In a small vehicle's steering gear, a pinion drives a sliding bar, which pushes a link to the front wheels. Design the bar. Datum: the pinion's axis, x along the bar.

- Pinion: 14 teeth, module 1.25, 20 degrees, 22 wide. Its axis runs square to the bar, 14.5 from the bar's middle.
- Stroke 72 mm each way.
- The bar slides in a 22 mm bronze bush at x = 165 to 190, through a 22.5 bore in the housing, and on a sprung yoke hollowed to 22 that presses it into mesh.
- The tube round the bush ends at x = 195. There an M12 ball joint's collar stops the stroke one way.
- At the other end an M12 screw with a washer stops it against the housing's tube seat, x = -25.
- A hard pull at the steering wheel puts 3 kN on the teeth.
- Greased, but one end comes out into spray and grit.
- 2,000 a year.

Bush, bore and yoke are all round, so the bar is too: C45, 21.95 mm over its chrome to run in the bush. The stops fix its length. One end lies at -25 - 72 = -97, the other at 195 + 72 = 267, so it is 364 mm long, with an M12 thread 19 mm deep in each end.

The teeth are cut in a flat milled 7 mm from the bar's middle, which leaves them 17 mm wide at the tips. Forty gaps cover 78 mm each way, a little more than the stroke.

As drawn, the last gap breaks into the tapped hole at the washer's end. The gap, at x = -76.6, is cut to 4.2 mm from the middle; the 10.2 hole reaches 5.1 from the middle and runs full width to x = -97 + 22 = -75, under a tooth that works near full lock. This hole must be drilled only 17 deep and tapped 14, so that its point ends at x = -77. An M12 x 16 screw through a 2.5 washer enters 13.5.

If one tooth takes all 3 kN at its tip, the root sees 3,000 x 2.8 / (17 x 3.1² / 6) = 310 MPa. Plain C45 would have little left over, and would wear, so the bar is hardened along the teeth.

It is turned to 22.3 from 24 mm bar, which leaves 0.4 to grind off; a 22 mm bar would leave next to nothing. Hardening along one side can bow it by more than that cleans up, so it is first pressed straight to within 0.1. It is then ground to 21.91 and chromed 0.02 thick: the end that slides out through the bush meets grit and salt, and rust there would soon spoil the bush.

The model, in FreeCAD:

```python
"""Rack. The origin is on the bar's middle line; the pinion's axis passes 14.5 mm from it, toward +Y."""

import math
import FreeCAD as App
import Part
from FreeCAD import Vector

MODULE = 1.25
RACK_D = 22
RACK_FLAT = 7
RACK_GAPS = 40
RACK_TRAVEL = 72
RACK_TUBE = 170
TUBE_SEAT = 25


def tan(a): return math.tan(math.radians(a))


RACK_PITCH = math.pi * MODULE
RACK_ENDS, RACK_REACH = (-TUBE_SEAT - RACK_TRAVEL, TUBE_SEAT + RACK_TUBE + RACK_TRAVEL), RACK_GAPS * RACK_PITCH / 2


def tapped(d, core, thread, depth, start, direction):
    return Part.makeCylinder(d / 2, thread, start, direction).multiFuse([
        Part.makeCylinder(core / 2, depth, start, direction),
        Part.makeCone(core / 2, 0, 0.3 * core, start + direction * depth, direction),
    ])


# Round bar with a flat for the teeth
rack = Part.makeCylinder(
    (RACK_D - 0.05) / 2, RACK_ENDS[1] - RACK_ENDS[0], Vector(RACK_ENDS[0], 0, 0), Vector(1, 0, 0)
)
flat = Part.makeBox(
    2 * (RACK_REACH + 4), RACK_D - RACK_FLAT, 2 * RACK_D, Vector(-RACK_REACH - 4, RACK_FLAT, -RACK_D)
)
rack = rack.cut(flat)

# Tooth gaps
half = [(RACK_PITCH / 4 + v * tan(20), RACK_FLAT - MODULE + v) for v in (-1.25 * MODULE, 1.5 * MODULE)]
points = [Vector(u, v, -RACK_D) for u, v in half + [(-u, v) for u, v in reversed(half)]]
gap = Part.Face(Part.makePolygon(points + points[:1])).extrude(Vector(0, 0, 2 * RACK_D))
gaps = [gap.translated(Vector((i + 0.5) * RACK_PITCH - RACK_REACH, 0, 0)) for i in range(RACK_GAPS)]
rack = rack.cut(gaps)

# Tapped holes in both ends
for x, s in zip(RACK_ENDS, (1, -1)):
    rack = rack.cut(tapped(12, 10.2, 19, 22, Vector(x, 0, 0), Vector(s, 0, 0)))

result = rack.removeSplitter()
Part.show(result)
```
